We need the foot of a desktop robot arm, 100 a year. Datum: the foot's centre on the bench, x along the reach, angles from x.

- Bench: six M4 threads on a 94 circle, the first at 30°. Stay inside a 140 circle.
- Column: its 60 × 40 foot sits 25 up, with M4 threads at x ±25, y ±12. Its recess is 38.4 wide, from y -14.7 to 18.2, with both +y corners cut 13.8 at 45°. Eight leads rise through it.
- Circuit board: hexagon 79 across flats, corners on x, top face 6.2 up. Its corner at 120° is cut off square, 39.5 from the centre, to clear the button. Tongues 31 wide reach 54.5 out at 180° and 60°. M3 fixings at radius/angle 50.5/60°, 35.5/150°, 41/240°, 35.5/330°. Plugs reach 16 up. It goes in from below, and a cover closes it.
- Openings: at 180° a 12 mm power plug (y 10, 12.7 up) and USB (y -6, 12.3 up); at 60° a 3.5 mm jack, 10 to the left looking outward, 8.7 up; at 120° a 12 mm panel button, not proud.

The arm tips it with up to 2.6 N m. The column's foot may reach 75 °C.

The board and its leads set the shape, so the foot is a hollow disc, 120 across and 20 high, open below. The bay follows the board with 0.7 clearance. The bench screws sit opposite the hexagon's flats, which leaves 2.8 of wall beside their counterbores.

A 60 × 40 pedestal rises to 25 with a 5 mm fillet. A rim 2 high round the wire well fits the column's recess with 0.2 play, and its cut corners allow only one way round. The column's screws go up from inside the bay, so no heads show. The bay's roof is raised to 22.5 over the middle, for the leads above the plugs.

Four posts hang from the roof and take M3 inserts for board and cover. A ledge 2 deep lets the cover lie flush. The button sits in a pocket in the rim.

At 100 a year it is filament-printed, standing on its underside, with supports in the bay. ABS stands the 75 °C, where PLA would soften.

The model, in FreeCAD:

```python
"""Base."""

import math

import FreeCAD as App
import Part
from FreeCAD import Vector

BASE_D, BASE_H = 120, 20
FOOT_ROUND = 5  # fillet from the disc up to the pedestal
FOOT_Z = BASE_H + FOOT_ROUND
BENCH_PCD, BENCH_HOLE, BENCH_BORE, BENCH_BORE_DEPTH = 94, 4.5, 8, 4
BAY_H = 17.5  # hollow under the disc
WELL_W, WELL_FRONT, WELL_BACK, WELL_CORNER, WELL_Z = 34, -12.5, 16, 12.5, 22.5  # wire well through the pedestal
WELL_RECESS_D = 45  # headroom over the plugs
SPIGOT_T = 2  # rim round the well that locates the column
FOOT_SCREW_X, FOOT_SCREW_Y = 25, 12
COVER_T, COVER_LEDGE = 2, 1
JACK_Y, JACK_Z, JACK_PORT = 10, 12.7, 12.4  # power port at the back, on the socket's axis, for a plug's body up to 12
USB_Y, USB_Z, USB_W, USB_H = -6, 12.3, 13, 10  # on the axis of the Mini-B socket
HALT_ANGLE, HALT_Y, HALT_Z, HALT_PORT = 60, 10, 8.7, 10  # port for the 3.5 mm plug of the mushroom stop's lead
BUTTON_ANGLE, BUTTON_R, BUTTON_Z, BUTTON_WALL, BUTTON_POCKET = 120, 58, 10, 3, 18  # stop button, flush with the rim
BUTTON_BARREL = 12
VENT_XS, VENT_W, VENT_H, VENT_Z = (-10.5, -6), 3, 8, 11  # air in on the +y side, and out through the column
BOARD_T, BOARD_Z = 1.6, 4.6
BOARD_APOTHEM, BOARD_GAP = 39.5, 0.7  # a hexagon between the bench screws
TONGUE_X, TONGUE_W = -54.5, 31  # two tongues carry the ports
BOARD_POSTS = [(50.5, HALT_ANGLE), (35.5, 150), (41, 240), (35.5, 330)]  # radius, angle
POST_D = 8
DRUM_D, DRUM_W = 60, 40
LEAD_IN = 0.5
PRINT_GAP = 0.2
M4_CLEAR = 4.5
M4_BORE = 7.6
X_AXIS, Z_AXIS = Vector(1, 0, 0), Vector(0, 0, 1)


def polar(r, angle):
    return r * math.cos(math.radians(angle)), r * math.sin(math.radians(angle))


def rod(d, z0, z1, at=(0, 0)):
    return Part.makeCylinder(d / 2, z1 - z0, Vector(*at, z0))


def prism(points, sweep):
    return Part.Face(Part.makePolygon(points + points[:1])).extrude(sweep)


def slot(p, q, d, sweep):
    """A slot of width d with its end centres at p and q, extruded along sweep."""
    end = (q - p) * (d / 2 / (q - p).Length)
    side = sweep.cross(end) * (1 / sweep.Length)
    edges = [
        Part.LineSegment(p + side, q + side).toShape(),
        Part.Arc(q + side, q + end, q - side).toShape(),
        Part.LineSegment(q - side, p - side).toShape(),
        Part.Arc(p - side, p - end, p + side).toShape(),
    ]
    return Part.Face(Part.Wire(edges)).extrude(sweep)


def board_bay(grow, height):
    """The board's outline, grown and with the button's pocket, is the bay's and the cover's."""
    corner_r = (BOARD_APOTHEM + grow) / math.cos(math.radians(30))
    hexagon = prism([Vector(*polar(corner_r, 60 * i), 0) for i in range(6)], Vector(0, 0, height))
    slack = grow - BOARD_GAP
    arms = []
    for length, width, angle in (
        (grow - TONGUE_X, TONGUE_W + 2 * grow, 180),
        (grow - TONGUE_X, TONGUE_W + 2 * grow, HALT_ANGLE),
        (BUTTON_R - BUTTON_WALL + slack, BUTTON_POCKET + 2 * slack, BUTTON_ANGLE),
    ):
        arm = Part.makeBox(length, width, height, Vector(0, -width / 2, 0))
        arms.append(arm.rotated(Vector(0, 0, 0), Z_AXIS, angle))
    bay = hexagon.multiFuse(arms).removeSplitter()
    return bay.makeFillet(1.5, [e for e in bay.Edges if e.BoundBox.ZLength > height / 2])


def well(z0, height, grow=0):
    """The wire well; its two cut corners clock the column, and roof the well where the column is printed."""
    x = WELL_W / 2 + grow
    front, back = WELL_FRONT - grow, WELL_BACK + grow
    corner = WELL_CORNER + grow * (2 - math.sqrt(2))
    outline = [(-x, front), (x, front), (x, back - corner), (x - corner, back), (corner - x, back), (-x, back - corner)]
    return prism([Vector(*point, z0) for point in outline], Vector(0, 0, height))


def insert_hole(d, length, z, at):
    """For a heat-set insert, from z upward."""
    return rod(d + 1, z, z + length + 2.5, at)


POST_SPOTS = [polar(*post) for post in BOARD_POSTS]
FOOT_SPOTS = [(x, y) for x in (-FOOT_SCREW_X, FOOT_SCREW_X) for y in (-FOOT_SCREW_Y, FOOT_SCREW_Y)]

base = rod(BASE_D, 0, BASE_H)
base = base.fuse(Part.makeBox(DRUM_D, DRUM_W, 2 * FOOT_Z, Vector(-DRUM_D / 2, -DRUM_W / 2, 0))).removeSplitter()
foot_edges = [e for e in base.Edges if isinstance(e.Curve, Part.Line) and abs(e.CenterOfMass.z - BASE_H) < 0.01]
base = base.makeFillet(FOOT_ROUND, foot_edges)
base = base.cut(Part.makeBox(BASE_D, BASE_D, 2 * FOOT_Z, Vector(-BASE_D / 2, -BASE_D / 2, FOOT_Z)))
for i in range(6):
    spot = polar(BENCH_PCD / 2, 30 + 60 * i)
    base = base.cut([rod(BENCH_HOLE, 0, BASE_H, spot), rod(BENCH_BORE, BASE_H - BENCH_BORE_DEPTH, BASE_H, spot)])

# spigot for the column, board bay and wire well
base = base.fuse(well(FOOT_Z, SPIGOT_T, SPIGOT_T)).removeSplitter()
base = base.makeChamfer(LEAD_IN, [e for e in base.Edges if e.CenterOfMass.z > FOOT_Z + SPIGOT_T - 0.01])
base = base.cut(board_bay(BOARD_GAP, BAY_H))
base = base.cut(board_bay(BOARD_GAP + COVER_LEDGE, COVER_T))
base = base.cut(well(0, 2 * FOOT_Z))
low, high = WELL_RECESS_D / 2, WELL_RECESS_D / 2 - (WELL_Z - BAY_H)
recess = [(-low, BAY_H), (low, BAY_H), (high, WELL_Z), (-high, WELL_Z)]
base = base.cut(prism([Vector(-WELL_W / 2, y, z) for y, z in recess], Vector(WELL_W, 0, 0)))

post_z = BOARD_Z + BOARD_T
posts = []
for r, angle in BOARD_POSTS:
    inner, outer = Vector(*polar(r, angle), post_z), Vector(*polar(r + 2, angle), post_z)
    posts.append(slot(inner, outer, POST_D, Vector(0, 0, BAY_H - post_z)))
base = base.multiFuse(posts).removeSplitter()
base = base.cut([insert_hole(3, 5, post_z, spot) for spot in POST_SPOTS])
for spot in FOOT_SPOTS:
    base = base.cut([rod(M4_CLEAR, BAY_H, FOOT_Z, spot), rod(M4_BORE, BAY_H, BASE_H, spot)])

# vents, ports and stop button
rise = (VENT_H - VENT_W) / 2
for x in VENT_XS:
    base = base.cut(slot(Vector(x, 0, VENT_Z - rise), Vector(x, 0, VENT_Z + rise), VENT_W, Vector(0, BASE_D / 2, 0)))

base = base.cut(Part.makeCylinder(JACK_PORT / 2, POST_D, Vector(TONGUE_X, JACK_Y, JACK_Z), Vector(-1, 0, 0)))
usb = Part.makeBox(POST_D, USB_W, USB_H, Vector(TONGUE_X - POST_D, USB_Y - USB_W / 2, USB_Z - USB_H / 2))
usb = usb.makeFillet(1, [e for e in usb.Edges if e.BoundBox.XLength > POST_D / 2])
base = base.cut(usb)

halt = Part.makeCylinder(HALT_PORT / 2, POST_D, Vector(-TONGUE_X, HALT_Y, HALT_Z), X_AXIS)  # from the socket's mouth outward
base = base.cut(halt.rotated(Vector(0, 0, 0), Z_AXIS, HALT_ANGLE))

outward = Vector(*polar(1, BUTTON_ANGLE), 0)
button = Vector(*polar(BUTTON_R, BUTTON_ANGLE), BUTTON_Z)
base = base.cut(Part.makeCylinder((BUTTON_POCKET - 1) / 2, POST_D, button, outward))
barrel_start = button - outward * (BUTTON_WALL + 1)
base = base.cut(Part.makeCylinder(BUTTON_BARREL / 2 + PRINT_GAP, BUTTON_WALL + 1, barrel_start, outward))

result = base.removeSplitter()
Part.show(result)
```
